Background: a steel lead screw about 610 mm long between bearings stands in front of an aluminium mast and lifts a robot's lamp. Its lower end takes all thrust. This part steadies the upper end.

Requirements, measured from the screw's axis and from the underside of the deck above:

- Hold an 8 x 22 x 7 mm ball bearing, pressed on the screw, 3 to 10 mm below the deck.
- Let the screw grow or shrink against the mast over a 40 K change.
- Bolt to the mast's face, 27 mm behind the axis, by two M5 screws 14 mm either side. A 5 mm dowel stands 6 mm out of the mast, 5 mm to the right. All three are 8 mm below the deck.
- Stay clear of the lift's arm and the switch on it, which rise to 23 mm below the deck.
- Carry light side load only; make 300 a year.

Aluminium grows more than steel: (23 - 12) × 10⁻⁶ × 610 × 40 = 0.27 mm. A bearing held at both faces would put that into the screw as thrust, so its outer ring must slide.

I bore a 22 mm seat 10 mm deep for the 7 mm bearing, which leaves 1 mm free below the ring. The seat is open at the top and the deck covers it 1 mm above, so no separate cover is needed. A 4 mm floor with a 19 mm hole remains below. The seat is bored to H7, 0 to 0.021 mm over size, so that the ring slides in it.

The block is milled from 6061 plate, 14 mm thick. It is round about the bearing, at 16 mm radius, and widens to 42 mm at the mast, which puts the M5 threads' centres 7 mm from the side edges. A hole for the dowel sets the bore over the screw's axis.

The part in CadQuery (millimetres):

```python
"""Steady block. The screw's floating end, about its axis; z = 0 is the block's underside, 15 mm below the deck, and y points to the mast."""

import cadquery as cq

MAST_Y = 105
DOWEL_D = 5
DOWEL_L = 12
BEARING_DOWEL = 5
SCREW_Y = 78
BEARING_D = 22
BEARING_SHOULDER = 19
STEADY_T = 14
STEADY_R = 16
STEADY_BOLTS = 14
STEADY_SEAT = 10
PITCH = {3: 0.5, 4: 0.7, 5: 0.8, 6: 1, 8: 1.25, 12: 1.75}
CORE = {3: 2.5, 4: 3.3, 5: 4.2, 6: 5, 8: 6.8}
SIDES = (-1, 1)

back = MAST_Y - SCREW_Y
lead = 0.5


def drilled(body, d, depth, places):
    """Blind holes in the back face, at mid-thickness."""
    drills = (
        cq.Workplane("XZ", origin=(0, back, STEADY_T / 2))
        .pushPoints(places)
        .circle(d / 2)
        .extrude(depth)
    )
    return body.cut(drills)


def tapped(body, d, depth, places):
    body = drilled(body, d, depth, places)
    return drilled(body, CORE[d], depth + 3 * PITCH[d], places)


steady = (
    cq.Workplane("XY")
    .moveTo(-STEADY_R, 0)
    .threePointArc((0, -STEADY_R), (STEADY_R, 0))
    .lineTo(STEADY_R, back - 17)
    .lineTo(STEADY_BOLTS + 7, back - 17)
    .lineTo(STEADY_BOLTS + 7, back)
    .lineTo(-STEADY_BOLTS - 7, back)
    .lineTo(-STEADY_BOLTS - 7, back - 17)
    .lineTo(-STEADY_R, back - 17)
    .close()
    .extrude(STEADY_T)
    .edges("|Z")
    .edges(cq.selectors.BoxSelector(
        (-STEADY_R - 1, back - 18, 0), (STEADY_R + 1, back - 16, STEADY_T)
    ))
    .fillet(4.5)
)

# the deck closes this seat
steady = (
    steady.faces(">Z")
    .workplane(origin=(0, 0, STEADY_T))
    .cboreHole(BEARING_SHOULDER, BEARING_D, STEADY_SEAT)
)
steady = (
    steady.faces(">Z")
    .edges("%CIRCLE")
    .filter(lambda e: abs(e.radius() - BEARING_D / 2) < 0.01)
    .chamfer(lead)
)

steady = tapped(steady, 5, 10, [(side * STEADY_BOLTS, 0) for side in SIDES])
steady = drilled(steady, DOWEL_D, DOWEL_L / 2 + 1, [(BEARING_DOWEL, 0)])

result = steady
```
